The centre member of a small one-seat rover joins the rear axle beam to a telescoping nose and houses the battery. One is needed. Distances run forward from its rear end, on its centreline.

- Rear: a plug of 53.85 x 73.85 mm, held by M6 screws at 10 and 24 mm, 16 mm either side, above and below. Plates lie on top and underneath, 80 mm apart.
- Front, ending at 537 mm: a sliding beam whose guides measure 53.85 x 73.85 mm. Like the plug, they are finished to the gauged tube, with 0.15 mm play. Two M8 x 0.75 stop screws enter from the sides at 520 mm.
- An anchor for the nose's lead screw: M5 at 244 mm, 20 mm either side, above and below.
- Right side: a hatch of 205.7 x 73.85 mm, corner radius 4, centred at 136 mm and flush outside. Its ten M5 screws enter from above and below at 80 to 216 mm, pitch 34, 23 mm right of centre.
- Two M4 cable clips at 494 mm on the right, 12 mm above and 22 mm below centre.
- Loads: 242 N m bending, 379 N m twist. Dry use.

The guides set the bore and the plates set the height, which leads to a 60 x 80 mm box tube with 3 mm walls. It is cold-drawn 6061-T6, sawn to 537 mm, then milled and drilled. Nothing is welded to it, because a weld would distort the bore in which the nose slides.

As a closed box it takes the twist at 379,000 / (2 x 57 x 77 x 3) = 14 MPa. The hatch opening, 206 x 74 mm, removes the flat of one side wall. Bending there is still only about 15 MPa, but the open section is weak in twist, so the hatch has to be screwed and dowelled in as part of the wall. Its ten screws pass through 5.5 mm clearance holes in the top and bottom walls.

The screws alone do not hold the twist. The wall's shear is 379,000 / (2 x 57 x 77) = 43 N/mm, or 8.9 kN along each 206 mm edge and 1.8 kN per screw, while a stainless M5 screw clamps with about 5 kN and grips with about 0.75 kN at a friction of 0.15. The hatch would slip in its clearance holes and leave much of the twist to the open section. So each long edge also has three 6 mm dowels, at 97, 165 and 231 mm and 23 mm right of centre, in holes reamed through the wall into the hatch, with the two screwed together. At 131 and 199 mm they would run into M4 threads in the hatch's lower edge. Each dowel then carries 3.0 kN and presses on the 3 mm wall with 165 MPa, which 6061-T6 bears. The dowels are 12 mm long, with a pulling thread that lets the hatch still come off. The hatch's designer is asked for the same six 6 mm holes in its long edges, 10 mm deep.

The stop screws and the cable clips' screws thread straight into the 3 mm wall. The stop screws' fine 0.75 mm pitch gives four turns there.

The model, in FreeCAD:

```python
"""Spine. x = 0 is its rear end and x runs to the rear, so places forward of it are negative; +y is right.

BEAM_X, SPINE_FRONT, SPINE_REAR, MAIN_STOP_X, ANCHOR_X and HARNESS_CLIPS_X count from a point 63 mm behind the rear end,
HATCH_X, HATCH_FIRST and HATCH_DOWELS_X from the plug's front face, 32 mm ahead of it.
"""

import math
import FreeCAD as App
import Part
from FreeCAD import Vector

LEFT, RIGHT = -1, 1
SIDES = (LEFT, RIGHT)
YN = Vector(0, -1, 0)
CLEAR = {3: 3.4, 4: 4.5, 5: 5.5, 6: 6.6, 8: 9}  # ISO 273, medium
BEAM_X = -33
OUTER_W = 60
OUTER_H = 80
WALL = 3
TUBE_R = 3
SPINE_FRONT = -600
SPINE_REAR = BEAM_X - OUTER_W / 2
SPINE_PLUG_L = 32
SPINE_SCREWS_X = (-10, -24)
SPINE_SCREW_Y = 16
RING_L = 26
RING_HOLE = 9
STOP_THREAD = 8
CLIP_REACH = 14
HARNESS_CLIPS_X = -557
HARNESS_CLIPS_Z = (26, -36)
MAIN_STOP_X = SPINE_FRONT + RING_L - RING_HOLE
ANCHOR_X = -312
ANCHOR_SCREW_Y = 20
MOUNT_T = 10
HATCH_L = 206
HATCH_X = -104
HATCH_R = 4
HATCH_SCREWS, HATCH_FIRST, HATCH_PITCH, HATCH_SCREW_Y = 5, -48, 34, 23
HATCH_DOWELS_X, DOWEL_D = (-65, -133, -199), 6  # they carry the wall's shear into the hatch, and miss the M4 threads in its lower edge


def bore(at, along, d, depth):
    return Part.makeCylinder(d / 2, depth, Vector(*at), Vector(*along))


def corners(a, b):
    return [(u * a, v * b) for u in (-1, 1) for v in (-1, 1)]


def rounded_box(length, width, height, corner, r, edge_length):
    """Box with its four edges of the given length rounded."""
    box = Part.makeBox(length, width, height, corner)
    return box.makeFillet(r, [e for e in box.Edges if abs(e.Length - edge_length) < 1e-6])


SPINE_L = SPINE_REAR - SPINE_FRONT
JOINT_SCREWS = [(x, s * SPINE_SCREW_Y) for x in SPINE_SCREWS_X for s in SIDES]
HATCH_SCREWS_X = [HATCH_FIRST - HATCH_PITCH * k for k in range(HATCH_SCREWS)]
SPINE_HATCH_HOLES = [bore((x - SPINE_PLUG_L, HATCH_SCREW_Y, s * OUTER_H / 2), (0, 0, -s), CLEAR[5], WALL) for x in HATCH_SCREWS_X for s in SIDES]
SPINE_HATCH_DOWELS = [bore((x - SPINE_PLUG_L, HATCH_SCREW_Y, s * OUTER_H / 2), (0, 0, -s), DOWEL_D, WALL) for x in HATCH_DOWELS_X for s in SIDES]  # reamed with the hatch screwed in
ANCHOR_SCREWS = [bore((ANCHOR_X + MOUNT_T / 2 - SPINE_REAR, y, z), (0, 0, -math.copysign(1, z)), CLEAR[5], WALL) for y, z in corners(ANCHOR_SCREW_Y, OUTER_H / 2)]
SPINE_STOPS = [bore((MAIN_STOP_X - SPINE_REAR, s * OUTER_W / 2, 0), (0, -s, 0), STOP_THREAD, WALL) for s in SIDES]
SPINE_CLIPS = [bore((HARNESS_CLIPS_X - SPINE_REAR, OUTER_W / 2, z - math.copysign(CLIP_REACH, z)), YN, 4, WALL) for z in HARNESS_CLIPS_Z]
SPINE_HOLES = [
    *[bore((x, y, s * OUTER_H / 2), (0, 0, -s), CLEAR[6], WALL) for x, y in JOINT_SCREWS for s in SIDES],
    *SPINE_STOPS, *SPINE_CLIPS, *ANCHOR_SCREWS, *SPINE_HATCH_HOLES, *SPINE_HATCH_DOWELS]

inner_w, inner_h = OUTER_W - 2 * WALL, OUTER_H - 2 * WALL
part = rounded_box(SPINE_L, OUTER_W, OUTER_H, Vector(-SPINE_L, -OUTER_W / 2, -OUTER_H / 2), TUBE_R, SPINE_L)
part = part.cut(Part.makeBox(SPINE_L, inner_w, inner_h, Vector(-SPINE_L, -inner_w / 2, -inner_h / 2)))

# the hatch's opening
opening_corner = Vector(HATCH_X - SPINE_PLUG_L - HATCH_L / 2, OUTER_W / 2 - WALL, -inner_h / 2)
part = part.cut(rounded_box(HATCH_L, WALL, inner_h, opening_corner, HATCH_R, WALL)).removeSplitter()

part = part.cut(SPINE_HOLES)

result = part.removeSplitter()
Part.show(result)
```
